Design the cover plate for an opening of 290 × 470 mm in the deck of a wet bench. It closes a bath of sulphuric acid and peroxide at up to 150 °C, one of hydrofluoric acid, or an alcohol dryer. From the opening's centre, the hinge axis is 310 mm to the front and 50 mm above the deck, and the hinge's bracket ends 268 mm to the front. A PVDF arm, 60 mm wide, joins the plate to the hinge. The drive gives 10 N m, of which the arm's weight uses 1.5, and swings the plate upright. A machine has three, so 36 a year.

All three baths should share one plate, so the material has to bear both acids and alcohol. Hydrofluoric acid rules out quartz and glass. PVDF also welds to the arm, which avoids screws over the wafers.

The plate is 320 × 500, a lap of 15 mm all round the opening. It ends 250 mm in front of the centre, 18 mm short of the bracket. At 6 mm thick it weighs 0.96 litres × 1.78 = 1.7 kg. Its moment about the hinge is 1.7 × 9.81 × 0.31 = 5.2 N m, within the 8.5 that the arm leaves.

It is routed from sheet, flat on both sides, with 10 mm corner radii. Its only holes are six of 6.6 mm, so drips have nowhere to collect but round their screws. Over the hot bath, the fumes come close to the temperature that PVDF bears; flatness after long heating has to be tested. Strong sulphuric acid attacks PVDF from about 100 °C, and this bath spits at the plate, so a bare plate does not suit it. There, a 1 mm sheet of PTFE, 320 × 500 like the plate, covers the underside; 1 mm of the 2 mm gap to the deck remains. Six M6 × 16 screws and nuts of PFA, which shed no metal, hold it through the plate's holes, with the nuts on top. The holes lie 120 mm to either side of the middle, clear of the arm and beside the 200 mm wafers, and up to 210 mm to front and back, so the heads hang inside the opening. The sheet's own holes are 8 mm, so that it can grow. On the other two baths, which need no sheet, the same screws and nuts close the holes, and all three plates stay alike. The sheet adds 0.16 litres × 2.2 = 0.35 kg and 1.1 N m, which makes 6.3 N m, still within the 8.5.

The part in CadQuery (millimetres):

```python
"""Lid."""

import cadquery as cq

LID = (320, 500, 6)
SHEET_SCREWS = (240, 210, 2, 3)  # pitches and counts along x and y; inside the opening, beside arm and wafers
SCREW_HOLE = 6.6  # M6 of PFA; over the hot bath they hold a PTFE sheet under the plate


result = (
    cq.Workplane("XY")
    .box(*LID, centered=(True, True, False))
    .edges("|Z")
    .fillet(10)
    .faces(">Z")
    .workplane()
    .rarray(*SHEET_SCREWS)
    .hole(SCREW_HOLE)
)
```
